Two of these lie along the floor under a stand that tilts a satellite, one under each column. Lengths count from the rear end, heights from the floor.
- The column stands on top at 430 mm height, from 730 to 1,010 mm. It brings down 6 kN and a tilting moment of up to 8 kN m.
- The column may lean by no more than 0.5 mrad under that load.
- A square brace, 80 mm wide, comes down from the column onto the top between 52 and 156 mm.
- Levelling feet at 100 and 2,900 mm, each screwed through a steel pad, 90 mm square and 20 mm thick, under this piece. Their M16 studs end at 160 mm height.
- Cross members, 300 mm wide and 120 mm high, meet the inner side at 200, 800 and 2,800 mm, with their middles at 300, 340 and 260 mm height.
- On top, a control box takes M6 screws at 390 and 610 mm, and an earth lug one at 330 mm.
- Dry hall. Two a year.

The lean limit decides the section, not strength. I take S235 box tube, 300 x 120 x 6 mm, standing on edge and sawn to 3,000 mm.

I leave the brace's help out of the sums. Between feet 2,800 mm apart, the moment and the load bend the beam by about 9.2 kN m. With a section modulus of 353,000 mm³ that is only 26 MPa. The column leans about 0.4 mrad. A tube of half the height would have under a fifth of the stiffness and lean about 2 mrad.

The 300 mm height puts the underside at 130 mm, so each foot stud enters the tube by 30 mm. A 20 mm hole in the lower wall leaves 2 mm round it. The three M6 threads are cut straight into the 6 mm top wall, which gives one diameter of thread. That is enough for a control box and a lug, and no nut has to be held inside a closed tube. The flat sides take the cross members without any preparation.

CAD program (CadQuery, mm):

```python
"""Base beam. Z runs along it from the rear end, and Y points up from the middle of the section, which lies 280 above the floor."""

import cadquery as cq

BEAM_H = 300
BEAM_W = 120
BEAM_WALL = 6
BEAM_X = (-1500, 1500)
FOOT_X = 1400
CONTROL_BOX_X = -1000
CONTROL_BOX_SCREWS = [(0, -110), (0, 110)]
EARTH_SCREW = (0, 170)


def box_section(width, height, wall, corner, length):
    outer = cq.Workplane("XY").rect(width, height).extrude(length).edges("|Z").fillet(corner)
    inner = (
        cq.Workplane("XY")
        .rect(width - 2 * wall, height - 2 * wall)
        .extrude(length)
        .edges("|Z")
        .fillet(corner - wall)
    )
    return outer.cut(inner)


BEAM_L, BEAM_CORNER = BEAM_X[1] - BEAM_X[0], 2 * BEAM_WALL

foot_holes = (
    cq.Workplane("XZ", origin=(0, -BEAM_H / 2, 0))
    .pushPoints([(0, BEAM_L / 2 + side * FOOT_X) for side in (-1, 1)])
    .circle(20 / 2)
    .extrude(-BEAM_WALL)
)
screw_holes = (
    cq.Workplane("XZ", origin=(0, BEAM_H / 2, 0))
    .pushPoints([(x, CONTROL_BOX_X - BEAM_X[0] - y) for x, y in (*CONTROL_BOX_SCREWS, EARTH_SCREW)])
    .circle(6 / 2)
    .extrude(BEAM_WALL)
)

result = (
    box_section(BEAM_W, BEAM_H, BEAM_WALL, BEAM_CORNER, BEAM_L)
    .cut(foot_holes)
    .cut(screw_holes)
)
```
